We need a bracket to carry the control box behind the hoist's round casing. Two of them, 140 mm apart, hold the box, which weighs about 10 kg.

All sizes are from the drum axis. The casing is 325 mm across. The box's back wall is upright, 178 mm behind the axis, and reaches from 145 mm above it to 75 mm below. On each bracket it takes two M6 screws, 133 mm above and 63 mm below, which enter 14.5 mm. The trolley cable's clip needs an M5 screw from above, 152 mm behind and 145 mm up.

The pendant hangs on a strain wire from a 14 mm eye, 158 mm behind and 95 mm below. Count on 500 N straight down there, with the operator pulling. Either bracket may get the wire. One bracket's middle is only 15 mm from a casing flange.

Workshop air, dust and splashes. Yearly need: 4000.

The bracket fills the gap between a round shell and a flat box, and the gap shrinks to 15.5 mm at axis height. A plate standing on edge suits that. One laser cut in S235 gives the curve for the shell, the straight back for the box and the eye for the pendant.

The forces are small: the eye has 13 mm of steel on either side of its hole, so 500 N / (2 x 13 x 15 mm) is 1.3 MPa. The screws set the thickness. They are tapped into the plate's edge, and 15 mm leaves 4.5 mm beside an M6 thread.

The curved edge follows the shell for about 220 mm, from 116 mm above the axis to 86 mm below, and is welded there. The eye hangs below the box, so the wire drops clear of it, and its rim ends flush with the box's back wall.

The threads are cut after welding, in a jig, so that four screws in two brackets meet one box. Then it is painted with the casing.

The model, in FreeCAD:

```python
"""Box bracket. It ends below in the eye that takes the pendant's weight and the operator's pull.

The origin is on the drum axis, at the middle of the plate's thickness; x points forward, away from the box, and y points down."""

import FreeCAD as App
import Part
from FreeCAD import Vector

COARSE = {4: 0.7, 5: 0.8, 6: 1, 8: 1.25, 10: 1.5, 12: 1.75, 24: 3}
SHELL_R = 162.5
BOX_AT = (-180, 178, 35)
BOX = (320, 220, 115)
BOX_BRACKET_T = 15
BOX_SCREW_Y = 98
STRAIN_EYE_D, STRAIN_EYE_R = 14, 20  # under a box bracket, for the strain wire on which the pendant hangs
BOX_BRACKET_HOLES = [
    App.Placement(Vector(-BOX_AT[1], side * BOX_SCREW_Y - BOX_AT[2], 0), App.Rotation(Vector(0, 1, 0), -90))
    for side in (-1, 1)
]
BRACKET_CLIP = App.Placement(Vector(26 - BOX_AT[1], -BOX_AT[2] - BOX[1] / 2, 0), App.Rotation(Vector(1, 0, 0), 90))
STRAIN_EYE = Vector(STRAIN_EYE_R - BOX_AT[1], BOX[1] / 2 - BOX_AT[2] + STRAIN_EYE_R, 0)


def holes(table):
    """Each row: diameter, depth, places, and a pitch if it is tapped."""
    return [
        Part.makeCylinder(d / 2, depth + 1, Vector(0, 0, -depth)).transformed(place.toMatrix())
        for d, depth, places, *_ in table
        for place in places
    ]


def box_bracket_holes():
    return [(6, 19, BOX_BRACKET_HOLES, COARSE[6]), (5, 11, [BRACKET_CLIP], COARSE[5])]


back, top, bottom, eye = -BOX_AT[1], -BOX_AT[2] - BOX[1] / 2, -BOX_AT[2] + BOX[1] / 2, STRAIN_EYE.y
corners = [
    Vector(back, eye, 0),
    Vector(back, top, 0),
    Vector(back + 38, top, 0),
    Vector(back + 78, top + 45, 0),
    Vector(back + 2 * STRAIN_EYE_R, bottom, 0),
    Vector(back + 2 * STRAIN_EYE_R, eye, 0),
]
eye_end = Part.Arc(corners[-1], STRAIN_EYE + Vector(0, STRAIN_EYE_R, 0), corners[0]).toShape()
outline = Part.Wire(Part.makePolygon(corners).Edges + [eye_end])
bracket = Part.Face(outline).extrude(Vector(0, 0, BOX_BRACKET_T))
bracket.translate(Vector(0, 0, -BOX_BRACKET_T / 2))

rounded = [e for e in bracket.Edges if e.CenterOfMass.distanceToPoint(Vector(back + 38, top, 0)) < 0.01]
bracket = bracket.makeFillet(5, rounded)

below = Vector(0, 0, -BOX_BRACKET_T)
bracket = bracket.cut(Part.makeCylinder(STRAIN_EYE_D / 2, 2 * BOX_BRACKET_T, STRAIN_EYE + below))
bracket = bracket.cut(Part.makeCylinder(SHELL_R, 2 * BOX_BRACKET_T, below))
for hole in holes(box_bracket_holes()):
    bracket = bracket.cut(hole)

result = bracket
Part.show(result)
```
